An upright thruster tunnel opens through the back of an underwater vehicle's nose, and this piece joins the 4 mm plastic skin to the tunnel's mouth, flush outside and smooth inside. Measured from the tunnel's axis and the hull's middle plane, the skin has a hole of radius 72.15; its outer face is 114 up at the axis, falls outboard at 3 degrees and rounds with radius 65 into an upright flank 90 outboard, while the nose ends 160 to 171 ahead at height 120 and leans back 17 degrees below that, with a plan corner of radius 110 and the same edge rounding. The tunnel widens in a straight cone from radius 53 at height 60 to radius 67 at height 120, and its wall stops 11 below the skin's outer face; the piece meets seawater at up to 5 knots and light knocks, and three are needed a year.

The top must follow a surface that curves two ways, and three a year pay for no mould, so the ring is sintered in PA12, standing on its axis.

Its outside radius is 72, which leaves 0.15 for glue in the skin's hole. The inside carries on the tunnel's cone, so the water meets no change of slope. At the axis's height on the hull the lip is about 6.5 wide.

The ring reaches 10 below the outer face. That gives the glue the skin's full 4 mm edge and leaves 1 mm to the tunnel's wall. Toward the flank the skin drops away, and a foot that followed it would thin out to a feather. So the ring ends in a level land at height 84, where the cone's radius is 58.6. At its outermost point, where the skin is 92 up, about 8 mm of height remains.

The part in CadQuery (millimetres):

```python
"""Port bow top rim."""

import math
import cadquery as cq

HULL_W = 420
HULL_H = 240
EDGE_R = 65
MID = HULL_H / 2
CROWN = 3  # back, belly and front fall away from the centre line, as draft for the formed halves
BOW_SEAM = 620
NOSE_FOOT, NOSE_RAKE, NOSE_CORNER_R = 950, 17, 110
RIM_R, RIM_DEPTH = 72, 10
RIM_FOOT_V = 84  # under the skin a rim ends in a level land, where the bilge would draw it out to a feather
BOW_FIN_X = 725
TUNNEL_Y, TUNNEL_STANDOFF = 120, 83
CASE_W = 70
PLATE_T = 9.53
BOW_WALL_X = BOW_FIN_X + CASE_W / 2  # the drive bulkhead's face toward the middle
BOW_TUNNEL_X = BOW_WALL_X + PLATE_T + TUNNEL_STANDOFF
TUNNEL_R = 53
MOUTH_R = 67
FLARE_FROM = 60


def cos(degrees):
    return math.cos(math.radians(degrees))


def tan(degrees):
    return math.tan(math.radians(degrees))


def nose_body(inset, aft=BOW_SEAM - 40):
    """The port half of the nose as a solid: a raked front, round in plan, with rounded edges."""
    a, h, low = HULL_W / 2 - inset, HULL_H / 2 - inset / cos(CROWN), -HULL_H / 2 - 10
    sections = []
    for v in (low, -low):
        x = NOSE_FOOT + (v + MID) * tan(NOSE_RAKE) - inset / cos(NOSE_RAKE)
        section = (
            cq.Sketch()
            .polygon([(aft, 0), (x, 0), (x - a * tan(CROWN), a), (aft, a), (aft, 0)])
            .vertices(">(1,1,0)")
            .fillet(NOSE_CORNER_R - inset)
            .reset()
        )
        sections.append(section.moved(cq.Location((0, 0, v))))
    crown = (
        cq.Workplane("YZ")
        .polyline([(y, up * (h - y * tan(CROWN))) for y, up in ((-50, -1), (HULL_W, -1), (HULL_W, 1), (-50, 1))])
        .close()
        .extrude(2 * NOSE_FOOT)
    )
    return (
        cq.Workplane("XY")
        .placeSketch(*sections)
        .loft(ruled=True)
        .intersect(crown)
        .faces("<Z or >Z")  # back and belly
        .edges()
        .filter(lambda e: e.Center().x > aft + 1 and e.Center().y > 1)
        .fillet(EDGE_R - inset)
    )


def about_tunnel(inset):
    """The nose, so far inside the skin, with the port tunnel's axis as its origin."""
    return nose_body(inset).translate((-BOW_TUNNEL_X, -TUNNEL_Y, 0))


foot_r = TUNNEL_R + (MOUTH_R - TUNNEL_R) * (RIM_FOOT_V - FLARE_FROM) / (MID - FLARE_FROM)

result = (
    cq.Workplane("XZ")
    .polyline([(foot_r, RIM_FOOT_V), (MOUTH_R, MID), (RIM_R, MID), (RIM_R, RIM_FOOT_V)])
    .close()
    .revolve(360, (0, 0), (0, 1))
    .intersect(about_tunnel(0))
    .cut(about_tunnel(RIM_DEPTH))
)
```
